- Job: one of four legs of an overhead gantry. It also takes the machine's cables from a connector near the floor up into the beam.
- Datum: centre of the lower end, which stands on a 500 square base plate.
- Top: a 460 x 380 head plate at 1,435, with an 85 mm cable hole on the axis.
- Connector on the outer face, centred at 580: cut-out 80 x 120 high, four M6 screws at 70 x 148.
- Earth screw M6 on the same face, 35 off centre at 400. A 20 mm thick gusset stands on the centre line below 400.
- Inside: a cable bundle that needs a 75 mm way, and room to turn upward behind the connector.
- Load: 12.5 kN down, and 3.6 kN level, square to the connector's face, acting at 1,645.
- Dry hall, painted surroundings.
- 40 a year.

The leg must be stiff, and hollow enough for cables to turn inside. A 200 square S235 tube with 8 mm wall leaves 184 inside. As a cantilever it bends 0.7 mm under 3.6 kN at 1,645.

Stress is low. At the foot, 3.6 kN x 1,645 gives about 16 MPa. At the connector's window one wall loses 80 of its width, but the lever is down to 1,125, and bending gives about 15 MPa. The 12.5 kN adds only 2 to 3 MPa.

The tube is sawn square to 1,435. The window is milled at 80 x 120 with 8 mm corners. The four connector screws and the earth screw are tapped straight into the wall: 8 mm holds eight turns of M6, so no nuts are needed inside a closed column. The earth thread sits 35 off centre, clear of the gusset. When the leg is painted, this thread and a spot 25 across around it are masked, because the earth lug must bear on bare steel.

The model, in CadQuery:

```python
"""Feed column tube."""

import cadquery as cq

BASE_T = 20
COLUMN, COLUMN_WALL, COLUMN_R, COLUMN_L = 200, 8, 16, 1435
INLET_Z = 600
INLET_HOLES = (70, 148)
INLET_WINDOW = (80, 120, 8)
COLUMN_EARTH = (35, 420)
TAP_D = 6


def rounded_bar(width, height, radius, length):
    return cq.Workplane("XY").rect(width, height).extrude(length).edges("|Z").fillet(radius)


tube = rounded_bar(COLUMN, COLUMN, COLUMN_R, COLUMN_L).cut(
    rounded_bar(COLUMN - 2 * COLUMN_WALL, COLUMN - 2 * COLUMN_WALL, COLUMN_R - COLUMN_WALL, COLUMN_L)
)

inlet_face = cq.Workplane("YZ", origin=(COLUMN / 2, 0, INLET_Z - BASE_T))
earth_face = cq.Workplane("YZ", origin=(COLUMN / 2, COLUMN_EARTH[0], COLUMN_EARTH[1] - BASE_T))

inlet_holes = inlet_face.rarray(*INLET_HOLES, 2, 2).circle(TAP_D / 2).extrude(-COLUMN_WALL)
earth_hole = earth_face.circle(TAP_D / 2).extrude(-COLUMN_WALL)

width, height, radius = INLET_WINDOW
window = inlet_face.rect(width, height).extrude(-COLUMN_WALL).edges("|X").fillet(radius)

result = tube.cut(inlet_holes).cut(earth_hole).cut(window)
```
